A rubber shaft seal keeps water and grit out of a robot's wheel bearings, and needs a track to run on. Measure outward from the outer bearing's face. The axle's seat is 14.94 mm in diameter and ends at 13; the wheel's rim presses on this part at 13.5 and clamps it against the bearing's inner ring (flat up to 19.2 diameter) with up to 4.5 kN. A circlip fills the first 1.2 mm and reaches in to 20.4 diameter. The seal, for a 20 mm shaft, lies from 4.5 to 11.5, with lips at about 6.5 and 11, and is pushed on from the wheel's end. Speed is 219 rpm; 480 are needed yearly.

Grit under a lip wears a soft shaft, so the track is a separate sleeve of 420 stainless: turned, hardened to 50 HRC and ground. Plunge grinding leaves no spiral that could pump water under the lip.

The sleeve is 13.5 long and so stands 0.5 beyond the axle's seat, which makes the rim press on it and not on the axle. Its 15 mm bore leaves a thin gap for retaining compound, which also stops water creeping through.

The first 2 mm are necked to 18. That clears the circlip by 1.2 all round, where 20 would leave only 0.2, and it bears on the inner ring alone. The full 20 mm track runs from 3 to 11.5, under both lips. The last 2 mm taper to 18, so the seal's lips slide on without being cut. At the neck's end face, 4.5 kN on 58 mm² is 77 MPa.

The part in FreeCAD (millimetres):

```python
"""Seal sleeve. The seal's hardened and ground track. It goes on after the bearings, so nothing but the seal's lip passes over it. z runs outward, and the outer bearing's face lies on z = 11."""

import FreeCAD as App
import Part
from FreeCAD import Vector

WHEEL_X = 161.5
TUB_X = 140
HUB_BACK = 3
BEARING_BORE = 15
BEARING_W = 7
BEARING_Z = -5
SPACER_L = 2
CLIP_Z = BEARING_Z + 2 * BEARING_W + SPACER_L
SEAL_BORE = 20
SEAL_LEAD_IN = 2
ABUTMENT_D = 18
SLEEVE_END = WHEEL_X - TUB_X + HUB_BACK


def turned(*corners):
    """A turned piece from its half section, given as (diameter, z)."""
    points = [Vector(d / 2, 0, z) for d, z in corners]
    section = Part.Face(Part.makePolygon(points + points[:1]))
    return section.revolve(Vector(0, 0, 0), Vector(0, 0, 1), 360)


def sleeve_section(track=SEAL_BORE):
    """The seal's lead-in from the wheel's end; from the other end the neck, which passes the circlip and bears on the inner ring; the bore's chamfer."""
    lead_in = [(SEAL_BORE - SEAL_LEAD_IN, SLEEVE_END), (track, SLEEVE_END - SEAL_LEAD_IN * (1 + (track - SEAL_BORE) / 2))]
    neck = [(ABUTMENT_D, CLIP_Z), (ABUTMENT_D, CLIP_Z + 2), (track, CLIP_Z + 2 + (track - ABUTMENT_D) / 2)]
    return lead_in, neck, [(BEARING_BORE + 0.8, CLIP_Z), (BEARING_BORE, CLIP_Z + 0.4)]


lead_in, neck, chamfer = sleeve_section()

result = turned(*neck, *reversed(lead_in), (BEARING_BORE, SLEEVE_END), *reversed(chamfer))
Part.show(result)
```
